Design the outer race for the hinge of a prosthetic hook, used once on each side of a thin aluminium web, so 6,000 a year. From the web's face, it sits in a 16.5 mm bore 3.6 mm deep, and the web itself has a 12 mm hole. Sixteen loose 2.381 mm balls run on a 12.4 mm circle 2 mm from the web, at 45° contact, and push the race outward and onto the web; inside them turns a 9.99 mm nose, and a 14.47 mm rim covers them from 3.2 mm on. A knock on the hook loads a row with 547 N and its worst ball with 220 N, the wall round the bore is only 1.25 mm, and the hinge gets wet.

The thin aluminium wall can't take a heavy press fit, so the web has to carry the load. The race is 16.52 mm outside: 0.02 mm of interference only centres it, and its flat back passes the thrust to the web.

It is turned from 420 stainless bar, hardened, and ground on back, outside and track. The track is a quarter circle of 1.24 mm radius that supports the balls from below and outside, where the 45° load comes. Above the balls' middle the bore runs straight to the mouth, 14.81 mm wide, so the fitter can lay the balls in grease with the race lying mouth up.

That mouth leaves 0.17 mm round the turning rim, enough to run free and still hold grease. The 11.6 mm hole clears the nose by 0.8 mm. Under the track 0.8 mm of steel is left, backed by the web.

The model, in FreeCAD:

```python
"""Race. Outer race of one row; z = 0 is its back."""

import math
import FreeCAD as App
import Part
from FreeCAD import Vector

BALL_D = 2.381
BALL_CIRCLE_D = 12.4
TRACK_R = 1.24
RACE_D, RACE_L, RACE_BORE = 16.5, 3.6, 11.6
PRESS = 0.02  # light interference of the races: it only centres them
RACE_ROW = 2  # from a race's back to the middle of its balls
LEAD, SMALL_LEAD = 0.3, 0.2  # lead-in of the seats, and of thin rims
SLACK = (TRACK_R - BALL_D / 2) * math.sqrt(0.5)  # puts the balls' contact at 45 degrees
MOUTH = BALL_CIRCLE_D / 2 - SLACK + TRACK_R

outer, row = (RACE_D + PRESS) / 2, RACE_ROW + SLACK
points = [Vector(x, 0, z) for x, z in (
    (MOUTH, row), (MOUTH, RACE_L - SMALL_LEAD), (MOUTH + SMALL_LEAD, RACE_L), (outer, RACE_L), (outer, LEAD), (outer - LEAD, 0),
    (RACE_BORE / 2, 0), (RACE_BORE / 2, row - TRACK_R), (MOUTH - TRACK_R, row - TRACK_R))]
middle = Vector(MOUTH - TRACK_R + TRACK_R * math.sqrt(0.5), 0, row - TRACK_R * math.sqrt(0.5))
track = Part.Arc(points[-1], middle, points[0]).toShape()
profile = Part.Face(Part.Wire(Part.makePolygon(points).Edges + [track]))

result = profile.revolve(Vector(0, 0, 0), Vector(0, 0, 1), 360)
Part.show(result)
```
